A gripping head stands on a round plastic base that two M5 screws clamp to slot profile. Slackened, the screws let the base turn. This part lies between the screws and the plastic.

- The base is a dish with a floor 4 mm thick, a rim 57 mm inside and a central neck of 34 mm.
- The profile is 40 mm wide. Its slot, 10 mm wide, runs open under both screws, so the floor rests only on the lips either side of it.
- The dish's floor has two arc slots, 5.5 mm wide, on a 23 mm radius. Each runs through 110°.
- The screws stand still, 23 mm either side of the centre, while the base turns. Each pulls 1,400 N through an 11 mm washer, 1.2 mm thick. Screw heads are 2.75 mm high.
- The plastic should carry about 10 MPa.
- Another piece overhangs the screws, 36 mm above the floor's underside. A key 23 mm high must fit between.
- 100 a year.

An 11 mm washer over a 5.5 mm slot bears on only 37 mm² of plastic, and 1,400 N on that is 38 MPa. The load has to spread round the dish, and it has to do so at any heading.

A flat ring fits that: it covers both arc slots wherever the base is turned, and it stays still with the screws. I estimate that 140 mm² then carries each screw, which makes 10 MPa.

The bore is 34.8 mm and the outside 56.2 mm, so the ring fills the dish with 0.4 mm free at neck and rim. Two 5.3 mm holes fit the screws closely.

It is 4 mm thick, in 6061-T6, to be stiff between the screws. Floor, ring, washer and head add up to 12 mm, which leaves 24 mm for the 23 mm key. The ring is laser-cut, drilled and anodised black.

The part in FreeCAD (millimetres):

```python
"""Clamp ring. Spreads each clamp screw's 1400 N over 140 mm2 of the base, on both lips of the profile's slot."""

import FreeCAD as App
import Part
from FreeCAD import Vector

ARC_R = 23
CLAMP_RING, CLAMP_WASHER = (34.8, 56.2, 4), (5.3, 11, 1.2)  # the washer is DIN 6796, drawn flat

bore, outside, t = CLAMP_RING
ring = Part.makeCylinder(outside / 2, t)
holes = [Part.makeCylinder(bore / 2, t + 2, Vector(0, 0, -1))]
for x in (-ARC_R, ARC_R):
    holes.append(Part.makeCylinder(CLAMP_WASHER[0] / 2, t + 2, Vector(x, 0, -1)))

result = ring.cut(holes)
Part.show(result)
```
